A floor robot's dust bin lifts out upward; a dock empties it from below. Datum: x from the centre line, y rearward from the wheel axle, z from the floor.

- Room: x ±64.4, y 6.9 to 74.7 (rear corners cut by 9 x 16), z 27.8 to a lid at 74.8 with a 2 mm foam gasket. At y 33 the opening is 133 wide, over 21 mm. Lower down, guides stand at x ±63.8 (y 10 to 48, up to z 53), and front stops at y 7.75 (30 to 58 from the centre line on both sides, up to z 31).
- Front: dirty air enters through a foam-sealed throat, 44 x 11, at z 34.5 to 45.5.
- Rear: air leaves through a sealed window, x ±36, z 36 to 66, after a filter of 83.7 x 41.5 x 9.4 (nominally 84 x 41.5 x 10).
- Below: dock opening, x ±10, y 23 to 46.6.
- The lid's two clasps hook at y 33, z 62. A sensor at x 68, y 40, z 28 to 37 detects a 6 x 2 magnet.
- Rubber flaps close inlet and dock port.
- 250 ml of dust; 19 kPa of suction; drops.
- 200,000 a year.

The bin will be dropped, so it is moulded in PC, which is left clear to show how full it is.

It fills the room: 128 x 67 mm at the rim, with cut rear corners. Walls are 2.2 mm and the floor 1.8. The hollow holds about 325 ml; filter and lid leave some 280. Full suction on the floor, as a plate 67 mm wide, gives roughly 0.6 x 0.019 x 67² / 1.8² = 16 MPa; PC bears even twice that, at the port's edge.

The corner between floor and walls has to bear the drops. With a sharp inside edge, the bevel outside would thin it to 1.4 mm, and a sharp edge is where PC cracks. So a radius of 0.5 mm runs round the floor inside, and through the magnet's pocket; it brings the corner to 1.6 mm, and to 1.5 in the pocket, which cuts a little into the wall. At the rear the filter stands in this corner, and a square edge would hold it up to 0.5 mm off the wall that it seals on. Its designer is therefore asked for a bevel of 0.5 mm along the lower edges of its frame.

The walls taper by 1 degree toward the floor. That frees the moulding, and with the bevelled lower edge it leads the bin past its foam seals. The flap's seat and the filter rails start at z 29.5: from z 29 they would stand 0.3 mm out of the bevel, where the seat's ledge could catch the throat's foam.

The inlet is 0.5 mm smaller all round than the throat, so its edge backs the foam. A raised seat behind it carries the inlet flap. The dock port, 16 x 17 mm, lies inside the dock's opening. Rails hold the filter, side catches take the clasps, and a pocket holds the magnet.

CAD program (build123d, mm):

```python
"""Bin."""

from math import acos, sin, tan
from build123d import *

WALL, THIN, DRAFT, TALL_DRAFT = 2.2, 1.8, 1, 0.6
THROAT_W = 44
THROAT_Z = (34.5, 45.5)
BIN = [(-64, 7, 5), (64, 7, 5), (64, 58, 5), (55, 74, 5), (-55, 74, 5), (-64, 58, 5)]
BIN_FLOOR = 28
BIN_RIM = 73.4
FLOOR_RADIUS = 0.5  # inside, where the walls meet the floor
FOOT_Z = BIN_FLOOR + 1.5  # seat and rails start here, clear of the bevel outside
FILTER_W = 84
AIR_WINDOW = (-36, 36, 36, 66)
BIN_HALF, CLASP_Y, CLASP_Z = BIN[1][0], 33, 62
BIN_PORT, BIN_MAGNET = (-8, 24.8, 8, 42), (59.1, 40, 32.8)
INLET_FLAP = (-THROAT_W / 2 - 2.5, -14, THROAT_W / 2 + 2.5, 4)
INLET_SEAT_Y = 11.5
INLET_HINGE_Z = THROAT_Z[1] + 1


def upward(face):
    return face if face.normal_at().Z > 0 else -face


def outline(*corners):
    """A polygon; a third number rounds that corner."""
    points, runs = [Vector(c[0], c[1]) for c in corners], []
    for k, (p, corner) in enumerate(zip(points, corners)):
        radius = corner[2] if len(corner) > 2 else 0
        if not radius:
            runs.append([p])
            continue
        a, b = (points[k - 1] - p).normalized(), (points[(k + 1) % len(points)] - p).normalized()
        half = acos(a.dot(b)) / 2
        runs.append([p + a * (radius / tan(half)), p + (a + b).normalized() * (radius / sin(half) - radius), p + b * (radius / tan(half))])
    edges = []
    for run, following in zip(runs, runs[1:] + runs[:1]):
        if len(run) == 3:
            edges.append(Edge.make_three_point_arc(*run))
        if (following[0] - run[-1]).length > 1e-6:
            edges.append(Edge.make_line(run[-1], following[0]))
    return upward(Face(Wire(edges)))


def rect(x0, y0, x1, y1, r=0):
    return outline((x0, y0, r), (x1, y0, r), (x1, y1, r), (x0, y1, r))


def grown(face, by):
    return upward(Face(face.outer_wire().offset_2d(by, kind=Kind.INTERSECTION)))


def prism(face, z0, z1, draft=DRAFT, on=Plane.XY):
    """An extrusion that has the outline's size at z0 and narrows toward z1."""
    solid = Solid.extrude(Pos(0, 0, z0) * face, (0, 0, z1 - z0))
    if draft:
        sides = [f for f in solid.faces() if abs(f.normal_at().Z) < 0.5]
        solid = solid.draft(sides, Plane((0, 0, z0), z_dir=(0, 0, 1 if z1 > z0 else -1)), draft)
    return solid if on is Plane.XY else on.location * solid


def listed(faces):
    return faces if isinstance(faces, list) else [faces]


def pad(faces, z0, z1, draft=DRAFT, on=Plane.XY):
    add([prism(f, z0, z1, draft, on) for f in listed(faces)])


def pocket(faces, z0, z1, draft=DRAFT, on=Plane.XY):
    add([prism(f, z0, z1, draft, on) for f in listed(faces)], mode=Mode.SUBTRACT)


def pierce(faces, z0, z1, on=Plane.XY):
    pocket(faces, z0, z1, 0, on)


ALONG_Y = Plane.XZ  # outlines in (x, z), extruded toward the front, -y
SIDES = (1, -1)  # left, right


def across(side, x0, y0, x1, y1, r=0):
    """A rectangle on the left side, or its mirror image on the right."""
    return rect(min(side * x0, side * x1), y0, max(side * x0, side * x1), y1, r)


def throat_window(by=0.0):
    return rect(-THROAT_W / 2 - by, THROAT_Z[0] - by, THROAT_W / 2 + by, THROAT_Z[1] + by, 3 + by)


def bin_inlet():
    return throat_window(-0.5)


with BuildPart() as tub:
    pad(outline(*BIN), BIN_RIM, BIN_FLOOR)
    chamfer(tub.faces().sort_by(Axis.Z)[0].edges(), 2)  # leads past the seals
    pocket(grown(outline(*BIN), -WALL), BIN_RIM, BIN_FLOOR + THIN)
    fillet(tub.faces().filter_by(Plane.XY).sort_by(Axis.Z)[-2].edges(), FLOOR_RADIUS)  # PC cracks from a sharp corner
    rail = [(-1.5, 60.2), (2.2, 60.2), (2.2, 73.3), (0, 73.3), (0, 61.9), (-1.5, 61.9)]
    add([prism(outline(*((s * (FILTER_W / 2 + x), y - 0.8) for x, y in rail)), FOOT_Z, BIN_RIM - 11, TALL_DRAFT) for s in SIDES])
    pad([across(s, BIN_HALF - 1, CLASP_Y - 4, BIN_HALF + 1.2, CLASP_Y + 4) for s in SIDES], BIN_RIM, CLASP_Z, TALL_DRAFT)  # catches for the lid's clasps
    pad(rect(INLET_FLAP[0] - 1, BIN[0][1] + 1.5, INLET_FLAP[2] + 1, INLET_SEAT_Y), FOOT_Z, INLET_HINGE_Z + INLET_FLAP[3] + 0.5)  # seat of the inlet flap
    pierce(bin_inlet(), -13, -5, ALONG_Y)
    pierce(rect(*AIR_WINDOW, 3), -76, -70, ALONG_Y)
    pierce(rect(*BIN_PORT, 2), BIN_FLOOR - 1, BIN_FLOOR + 3)
    x, y, z = BIN_MAGNET  # tells the controller that the bin is in
    pad(rect(x - 1.6, y - 4.7, x + 3, y + 4.7), BIN_FLOOR + 1, z + 2)
    pierce(outline((x, z - 3), (x + 2.05, z - 3, FLOOR_RADIUS), (x + 2.05, z + 2), (x, z + 2)), -y - 3.05, -y + 3.05, ALONG_Y)  # keeps the radius at the wall's foot

result = tub.part
```
